- 500 a year, one per machine.
- Holds the switch that cuts the mains when a machine's rear cover is opened.
- Datum: the switch plunger's axis, which points rearward at the cover.
- The switch's flange must seat 8 mm in front of the shut cover's inner face.
- Switch: snaps in from the rear through a cut-out 22 wide and 30 high. Its snaps suit a 2 mm panel. The flange is 25 × 33; the body reaches 24 mm forward and its terminals 33 mm.
- Support: the case's steel side panel, 2 mm thick, whose inner face lies 39 mm to the right of the axis. No screw heads may show outside.
- Loads: a hand's push when the switch is snapped in, then a light plunger spring over 6 mm of travel.
- Indoors; the case is painted after welding.

The switch needs a flat face square to the side panel, and a single bend gives both that face and a foot. I cut it from 2 mm DC01 by laser. That is the thickness the snaps need, and it welds to the case without screws. It is then coated with the case.

The face is 57 × 48 mm. It runs from the side panel to 18 mm beyond the plunger's axis. That leaves 7 mm of metal beside the cut-out and 9 mm above and below it, so the switch's flange is supported all round.

The foot turns forward, away from the cover, and is 24 mm deep for the weld. The bend has a 3 mm inside radius and ends 23 mm from the cut-out, so bending does not distort the opening. The two free corners are rounded to 4 mm.

CAD program (CadQuery, mm):

```python
"""Interlock bracket. The switch snaps in from +z; the foot, on +x, is welded to the side panel."""

import cadquery as cq

CASE_W = 418
SHEET, BEND_R = 2, 3
DOOR_X = 168
DOOR_BRACKET = (18, 48, 24)
DOOR_CUT = (22, 30)

(overhang, height, foot), wall = DOOR_BRACKET, CASE_W / 2 - SHEET - DOOR_X
bend = BEND_R + SHEET

bracket = (
    cq.Workplane("XZ")
    .moveTo(-overhang, 0)
    .hLineTo(wall - bend)
    .tangentArcPoint((wall, -bend), relative=False)
    .vLineTo(-foot)
    .hLineTo(wall - SHEET)
    .vLineTo(-bend)
    .tangentArcPoint((wall - bend, -SHEET), relative=False)
    .hLineTo(-overhang)
    .close()
    .extrude(height / 2, both=True)
    .faces("<X")
    .edges("|Z")
    .fillet(4)
)

result = bracket.cut(cq.Workplane("XY").rect(*DOOR_CUT).extrude(-SHEET))
```
